- Job: bring phase B forward to the middle poles of two 250 A breakers, left and right, that a customer may add later.
- All sizes start at the front face of the upright phase B bar, at the row's middle. The bar is 50 mm wide and has two M6 threads, 8 mm left and right of the middle.
- Line terminals will rest 53.5 mm in front of the bar, at 86.5 mm left and right. Their M8 screws come from the front and need a thread.
- The strap passes a 200 x 26.4 mm opening in an insulating bed.
- Until breakers are fitted, bought caps for 25 x 6 mm bar are pushed 38 mm onto both ends.
- One breaker draws 250 A, both together 400 A at most. Copper above 1.55 A/mm² needs a heating test.
- 1,000 a year, for rooms up to 40 °C.

Two breakers share one foot, so the strap is a hat with a leg and a pad for each side. Copper bar of 25 x 6 mm fits the end caps and passes the bed's opening with 0.7 mm at each edge. A leg then runs at 250 / 150 = 1.7 A/mm², slightly above the limit that needs no test, so I plan a heating test.

The legs stand 50 mm apart inside. After the 7.5 mm bend radii, 35 mm of the foot stays flat. Two M6 screws with 14 mm conical washers fit there side by side, and two screws stop the long strap turning on the bar. The pads end 99 mm from the middle, 12.5 mm beyond the M8 threads, which are cut straight into the copper.

At 1,000 a year it is bent from flat bar, drilled and tapped in a jig, and tinned.

CAD program (CadQuery, mm):

```python
"""Spare centre strap."""

import cadquery as cq

CLEAR = 7
TAP_8 = 8
BUS_Y = 157.5
HEAVY_T, HEAVY_R = 6, 7.5  # the strap's thickness and inside bend radius
SPARE_LINE_X = 86.5
SPARE_LINK = (198, 25)
SPARE_PAD_Y = 104
SPARE_CENTRE_LEG = 28
SPARE_CENTRE_SCREW = 8

h, high = HEAVY_T / 2, BUS_Y - SPARE_PAD_Y
end = SPARE_LINK[0] / 2
inner, outer = SPARE_CENTRE_LEG - h, SPARE_CENTRE_LEG + h
upper = [(inner, HEAVY_T), (inner, high), (end, high)]
lower = [(end, high - HEAVY_T), (outer, high - HEAVY_T), (outer, 0)]
half = upper + lower


def bends(levels):
    """Selects the edges across the strap at these heights, leaving out its ends."""
    return lambda e: abs(e.Center().x) < end - 1 and any(abs(e.Center().z - z) < 0.01 for z in levels)


strap = (
    cq.Workplane("XZ")
    .polyline(half + [(-x, z) for x, z in half[::-1]])
    .close()
    .extrude(SPARE_LINK[1] / 2, both=True)
)
strap = strap.edges("|Y").filter(bends([HEAVY_T, high - HEAVY_T])).fillet(HEAVY_R)
strap = strap.edges("|Y").filter(bends([0, high])).fillet(HEAVY_R + HEAVY_T)

strap = (
    strap.copyWorkplane(cq.Workplane("XY", origin=(0, 0, high)))
    .pushPoints([(-SPARE_CENTRE_SCREW, 0), (SPARE_CENTRE_SCREW, 0)])
    .hole(CLEAR)
    .pushPoints([(-SPARE_LINE_X, 0), (SPARE_LINE_X, 0)])
    .hole(TAP_8)
)

result = strap
```
